An air cylinder opens and closes a gripper's sliding jaw, but its rod runs above the jaw's cross beam. This piece joins the two. Datum: the beam's outer upright face, at the beam's mid-height.

- Beam: 25 mm high, with two M8 threads at mid-height, 18 mm either side of the rod's line.
- Rod: its axis is 62.5 mm above the datum. It ends in an 18 mm shoulder level with the beam's outer face, then an M10 stud 26 mm long. A 2 mm washer and a lock nut 11.4 mm high go on the stud.
- Force: 295 N pushing away from the beam and 247 N pulling towards it, at every grip.
- 12 a year, so no tooling.

The rod's shoulder and the beam's face lie in one plane, so a flat plate joins them without a bend. I cut it by laser from 304 plate.

The stud limits the thickness: 26 - 2 - 11.4 leaves 12.6 mm, and I take 10. Bending is worst at the beam's screws, 62.5 mm below the rod. The push gives 295 × 62.5 = 18,440 N mm on a section 60 × 10 mm less two 9 mm holes, or 26 MPa, so the plate hardly bends.

The screws see more than the push itself. The plate pivots on the beam's lower edge, 12.5 mm below them, so together they carry 295 × 75 / 12.5 = 1,770 N, well within two M8.

The plate is 60 mm wide across the beam and tapers upwards to the single M10 clearance hole, where the bending moment has gone. The corners are rounded to 5 mm.

The part in CadQuery (millimetres):

```python
"""Drive bracket."""

import cadquery as cq

BOTH = (-1, 1)
CLEARANCE = {4: 4.5, 5: 5.5, 6: 6.6, 8: 9, 10: 11, 12: 12.5, 16: 17.5}
GRID = 40
TOP = 220
RAIL_Z = TOP - GRID
BAR_Z = 117.5
BEAM_H = 25
BRACKET_W, BRACKET_T, BRACKET_R, BRACKET_SCREW = 60, 10, 16, 18

BRACKET_RISE = RAIL_Z - BAR_Z
BRACKET_SCREW_HOLES = [(s * BRACKET_SCREW, 0) for s in BOTH]

side = [(BRACKET_W / 2, -BEAM_H / 2 - 2), (BRACKET_W / 2, BEAM_H), (BRACKET_R, BRACKET_RISE + BRACKET_R)]
bracket = (
    cq.Workplane("YZ")
    .polyline([*side, *[(-y, z) for y, z in reversed(side)]])
    .close()
    .extrude(BRACKET_T)
    .edges("|X")
    .fillet(5)
    .faces(">X")
    .workplane(origin=(BRACKET_T, 0, 0))
    .pushPoints(BRACKET_SCREW_HOLES)
    .hole(CLEARANCE[8])
    .faces(">X")
    .workplane(origin=(BRACKET_T, 0, BRACKET_RISE))
    .hole(CLEARANCE[10])
)

result = bracket
```
